- The underside of a quadcopter's hub: it clamps four arm roots up against another plate.
- Datum: plate centre, x across, y fore and aft.
- M3 button screws (5.7 mm heads) enter from below at (±15.25, ±32.5), (±35.2, ±46.7) and (0, ±32.5).
- Each arm runs through the first two of these positions in its quarter and reaches at least 7 mm to either side of the line between them.
- The control boards' M3 screws, heads up to 5.7 mm, stand on 20 and 30.5 mm squares about the datum. They hold to the plate above, and must go in and out with this plate fitted and without clamping it.
- Worst load, a hard landing on one motor: about 2 kN along the plate, across the centre line at one pair of arms.
- Used in rain. The first one is for a ground fit check; the others fly.
- 1,000 a year.

The load runs in the plane of the plate, so a thin flat sheet suits: 3 mm carbon/epoxy for flight, phenolic laminate for the fit check, both routed. On the weakest line, through the board-screw slots, one half of the plate keeps about 30 mm of width. That gives 2,000/(30 × 3) = 22 MPa on average.

Four lobes, 13 mm wide, follow the arms and end round the outer screws. They leave 4.9 mm of material beside each 3.2 mm hole and stay inside the arms' width.

Four diagonal slots solve the board screws. Each runs from the corner of the 20 mm square to that of the 30.5 mm square and is 6.2 mm wide, so a 5.7 mm head passes through for either board size. The plate is symmetrical both ways, so it cannot be fitted wrongly.

The model, in CadQuery:

```python
"""Lower plate."""

from math import cos, radians, sin
import cadquery as cq

LOWER_T = 3
M3_CLEAR = 3.2
POST_X = 15.25
HUB_Y = 32.5
ARM_ANGLE = 35.5
OUTER_SCREW_AT = 24.5
STACK_LARGE = 30.5
STACK_SMALL = 20
WAIST_HALF = 21.5
LOWER_LOBE_W, LOWER_END_Y, LOWER_R = 13, 39, 6
STACK_SLOT_W = 6.2  # passes an ISO 7380 or ISO 4762 M3 head
ARM_COS, ARM_SIN = cos(radians(ARM_ANGLE)), sin(radians(ARM_ANGLE))


def along_arm(length, side=0):
    """A point of the rear right arm, in the plan of the frame."""
    return POST_X + length * ARM_COS - side * ARM_SIN, HUB_Y + length * ARM_SIN + side * ARM_COS


def four(x, y):
    return [(x, y), (-x, y), (-x, -y), (x, -y)]


HUB_POSTS = four(POST_X, HUB_Y)
PRESS_NUTS = four(*along_arm(OUTER_SCREW_AT)) + [(0, HUB_Y), (0, -HUB_Y)]

half = LOWER_LOBE_W / 2
waist = along_arm((WAIST_HALF - POST_X - half * ARM_SIN) / ARM_COS, -half)
end = along_arm((LOWER_END_Y - HUB_Y - half * ARM_COS) / ARM_SIN, half)

plate = (
    cq.Workplane("XY")
    .lineTo(WAIST_HALF, 0)
    .lineTo(*waist)
    .lineTo(*along_arm(OUTER_SCREW_AT, -half))
    .threePointArc(along_arm(OUTER_SCREW_AT + half), along_arm(OUTER_SCREW_AT, half))
    .lineTo(*end)
    .lineTo(0, LOWER_END_Y)
    .close()
    .extrude(LOWER_T)
    .edges(
        cq.selectors.NearestToPointSelector((*waist, LOWER_T / 2))
        + cq.selectors.NearestToPointSelector((*end, LOWER_T / 2))
    )
    .fillet(LOWER_R)
    .mirror("YZ", union=True)
    .mirror("XZ", union=True)
)

# The stack screws of both squares pass through these slots head and all, and clamp the middle plate alone
plate = (
    plate.faces(">Z")
    .workplane(origin=(0, 0, 0))
    .polarArray((STACK_LARGE + STACK_SMALL) / 4 * 2**0.5, 45, 360, 4)
    .slot2D((STACK_LARGE - STACK_SMALL) / 2 * 2**0.5 + STACK_SLOT_W, STACK_SLOT_W)
    .cutThruAll()
)

plate = (
    plate.faces(">Z")
    .workplane(origin=(0, 0, 0))
    .pushPoints(HUB_POSTS + PRESS_NUTS)
    .hole(M3_CLEAR)
)

result = plate
```
